A micro servo lifts the marker of a drawing robot by a cam, and this part holds the servo. Take the marker's axis and the paper as datums. The servo's shaft lies 32 mm up and points at the marker. Its body is 22.8 × 12.2 mm and stands from 15.3 to 38.1 mm up. The front of its ears is 22.3 mm from the marker's axis, with screw holes at 12.8 and 40.6 mm. The chassis offers four bosses 10.6 mm up and 12.5 mm from the axis: screws 9.4 mm to each side, 1.9 mm pegs 5.4 mm to each side. Motors stand 9 mm to each side and, measured along the servo's shaft, come within 18.5 mm of the axis. The cam lies 9.6 to 13.3 mm from the axis, has a throw of 2.7 mm and sweeps down to 22.3 mm. A stalled servo twists with 0.11 N m. Plan for 50,000 a year.

The bracket is an L: an upright plate with a window for the servo, and a foot that reaches under the cam to the bosses. ABS is stiff enough, and injection moulding forms it with one slide for the holes in the foot.

The plate is 4 mm thick and 17 mm wide, so it passes between the motors with 0.5 mm on each side. The foot is 24 mm wide, to reach its screws, and its corners are cut back where the motors stand. At 2.4 mm thick, it stays well below the cam.

The servo goes in from behind, so its lead never has to pass the window. Bosses on the front of the plate let its screws reach 5.5 mm in.

At a stall where the cam's lever is longest, the marker's load bears down on the cam with 110 / 2.7 = 41 N, about 11 mm in front of the ears. The ear screws share it, some 20 N each, and take 110 / 27.8 = 4 N each sideways from the twist; the tilt pulls the lower one with 41 × 11 / 27.8 = 16 N. Threads 5.5 mm deep in ABS bear far more. The load falls between the foot screws and over their bosses, so it presses the foot down and pulls neither screw. Next to the plate the foot bends with 41 × 6.9 / (17 × 2.4² / 6) = 17 MPa, and ABS yields at about 40 MPa. The plate is weaker: the tilt also pushes its top toward the marker with 16 N, and beside the window only two strips of 2.1 × 4 mm hold it, which bend with 16 × 25.6 / (2 × 2.1 × 4² / 6) = 37 MPa. That leaves no reserve, so the plate as drawn must change: a rib 2 mm high on the front of each strip, from the top edge down to the foot, makes the strips 6 mm deep and brings this to 16 MPa. The ribs end 16.3 mm from the marker's axis, clear of the cam, and need no further slide. Even so, 41 N is the least that a stall gives. Toward the ends of the stroke the lever shortens: at 1.1 mm the load is 110 / 1.1 = 100 N, and the foot reaches 17 × 100 / 41 = 41 MPa. A marker that jams there can still bend the bracket, so jam it there on the first mouldings; the foot has room to grow thicker upward. One peg sits in a round hole and the other in a slot, which keeps the cam in line.

The part in CadQuery (millimetres):

```python
"""Servo bracket. In the servo's frame: the origin is on the shaft's axis at the back of the ears, 32 mm up and 24.8 mm from the marker's axis; x is up, and z points at the marker. The servo goes in from behind, so its lead stays clear of the window; the foot reaches under the cam."""

import math
import cadquery as cq

DRAFT = 0.6
LEAN = math.tan(math.radians(DRAFT))
PILOT_D = 1.6
CLEAR_D = 2.3
BOSS_D = 4.3
DOWEL_HOLE = 2
DOWEL_SLOT = 2.6
SERVO_Y = -24.8
SERVO_Z = 32
BRACKET_HALF, BRACKET_T, BRACKET_STEP, BRACKET_SCREWS = 8.5, 4, 7, [(-9.4, -12.5), (9.4, -12.5)]
BRACKET_FOOT_Z, BRACKET_FOOT_T, BRACKET_DOWELS = 10.6, 2.4, [(-5.4, -12.5), (5.4, -12.5)]


def block(x0, x1, y0, y1, z0, z1, radius=0):
    """A block with these sides at z0, which narrows toward z1."""
    sketch = cq.Sketch().rect(x1 - x0, y1 - y0)
    if radius:
        sketch = sketch.vertices().fillet(radius).reset()
    plane = cq.Plane(origin=((x0 + x1) / 2, (y0 + y1) / 2, z0), xDir=(1, 0, 0), normal=(0, 0, z1 - z0))
    return cq.Workplane(plane).placeSketch(sketch).extrude(abs(z1 - z0), taper=DRAFT)


def turned(profile):
    """A round body about z, from (radius, z) points."""
    return cq.Workplane("XZ").polyline(profile).close().revolve(360, (0, 0, 0), (0, 1, 0))


def peg(d, z0, z1):
    """A drafted round of diameter d at z0, which narrows toward z1."""
    return turned([(0, z0), (d / 2, z0), (d / 2 - abs(z1 - z0) * LEAN, z1), (0, z1)])


def pilot(depth):
    """For a thread-forming screw, down from z = 0, with a lead-in."""
    r = PILOT_D / 2
    return turned([(0, 0.1), (r + 0.35, 0.1), (r + 0.03, -0.25), (r + 0.03 - depth * LEAN, -depth), (0, -depth)])


SERVO_L = 22.8
SERVO_W = 12.2
SERVO_EAR_T = 2.5
SERVO_AXIS = 6.1
SERVO_HOLES = (-19.2, 8.6)

foot, reach, back, front = BRACKET_FOOT_Z - SERVO_Z, BRACKET_SCREWS[0][1] - SERVO_Y + 2.6, SERVO_EAR_T, SERVO_EAR_T + BRACKET_T

part = block(foot - 0.02, foot + BRACKET_FOOT_T + 0.1, -12, 12, back, reach)
for side in (1, -1):
    y0, y1 = sorted((side * (BRACKET_HALF + 0.02), side * 13))
    part = part.cut(block(foot - 1, foot + 4, y0, y1, back - 0.2, BRACKET_STEP))  # clear of the steppers
part = part.union(block(foot + 1, SERVO_HOLES[1] + 2.8, -BRACKET_HALF, BRACKET_HALF, back, front, radius=0.8))

# The servo's screws go in from the back
boss = peg(BOSS_D - 0.1, -1, -7).rotate((0, 0, 0), (1, 0, 0), 180)
screw = pilot(6).rotate((0, 0, 0), (1, 0, 0), 180)
for x in SERVO_HOLES:
    part = part.union(boss.translate((x, 0, back)))
for x in SERVO_HOLES:
    part = part.cut(screw.translate((x, 0, back)))

# The servo's window
part = part.cut(block(SERVO_AXIS - SERVO_L - 0.3, SERVO_AXIS + 0.3, -SERVO_W / 2 - 0.3, SERVO_W / 2 + 0.3, front, back))

# The foot's screw holes
clear = peg(CLEAR_D, BRACKET_FOOT_T + 1, -1).rotate((0, 0, 0), (0, 1, 0), 90)
for x, y in BRACKET_SCREWS:
    part = part.cut(clear.translate((foot, x, y - SERVO_Y)))

# A dowel slot at the first place, and a round hole at the second
(slot_x, slot_y), (hole_x, hole_y) = BRACKET_DOWELS
middle = cq.Workplane("YZ", origin=(foot + BRACKET_FOOT_T / 2, 0, 0))
length = BRACKET_FOOT_T + 2
part = part.cut(middle.pushPoints([(slot_x, slot_y - SERVO_Y)]).slot2D(DOWEL_SLOT, DOWEL_HOLE).extrude(length / 2, both=True))
part = part.cut(middle.pushPoints([(hole_x, hole_y - SERVO_Y)]).circle(DOWEL_HOLE / 2).extrude(length / 2, both=True))

result = part
```
